The moving stem of a vacuum interrupter passes through a thin metal bellows. Hot metal from the arc above would burn holes in its folds, so it needs a cover that travels with the stem.

Datum is the stem's downward shoulder. Above it the stem is 44 mm in diameter, below it 35.95 mm. The bellows hangs just under the cover, 68 mm outside and 50 mm inside, and its upper end has to be joined to the cover vacuum-tight. At its shortest it is 98 mm long, and a fixed cup 22 mm high surrounds its lower end. The ceramic tube round everything has a bore of 104 mm. There is air inside the bellows and vacuum outside. We build 900 interrupters a year, with one cover each, and all joints are brazed in a furnace.

An upturned cup does both jobs: its floor closes the bellows, and its skirt shades the upper folds. It is 304L, 1 mm thick, spun from a disc and electropolished. That suits the furnace and the vacuum, and needs only a former.

The 36 mm hole slides over the thin part of the stem, and the floor comes up against the shoulder. Air inside the bellows presses it there with about 0.1 N/mm² x (2,730 - 1,020) mm² = 170 N, so the pressure pushes the joint together.

The cup is 78 mm outside. Its skirt therefore clears the bellows by 4 mm and the ceramic by 13 mm. At 30 mm high it covers the folds nearest the arc, yet still ends well above the fixed cup when the bellows is shortest. The corner has an inside radius of 5 mm, easy to spin and free of a sharp edge toward the contacts.

The part in CadQuery (millimetres):

```python
"""Bellows shield, drawn upside down: z = 0 is the face that meets the stem's shoulder, and the mouth, which points down on the stem, is at the top."""

import cadquery as cq

STEM_D = 36
SHIELD_T = 1
SHIELD_R = 5
BELLOWS_SHIELD = dict(d=78, hole=STEM_D, high=30)


def shield(d, hole, high):
    """A spun cup, from its hole to its mouth."""
    bend = SHIELD_R + SHIELD_T
    return (
        cq.Workplane("XZ")
        .moveTo(hole / 2, 0)
        .lineTo(d / 2 - bend, 0)
        .tangentArcPoint((d / 2, bend), relative=False)
        .lineTo(d / 2, high)
        .lineTo(d / 2 - SHIELD_T, high)
        .lineTo(d / 2 - SHIELD_T, bend)
        .tangentArcPoint((d / 2 - bend, SHIELD_T), relative=False)
        .lineTo(hole / 2, SHIELD_T)
        .close()
        .revolve(360, (0, 0, 0), (0, 1, 0))
    )


result = shield(**BELLOWS_SHIELD)
```
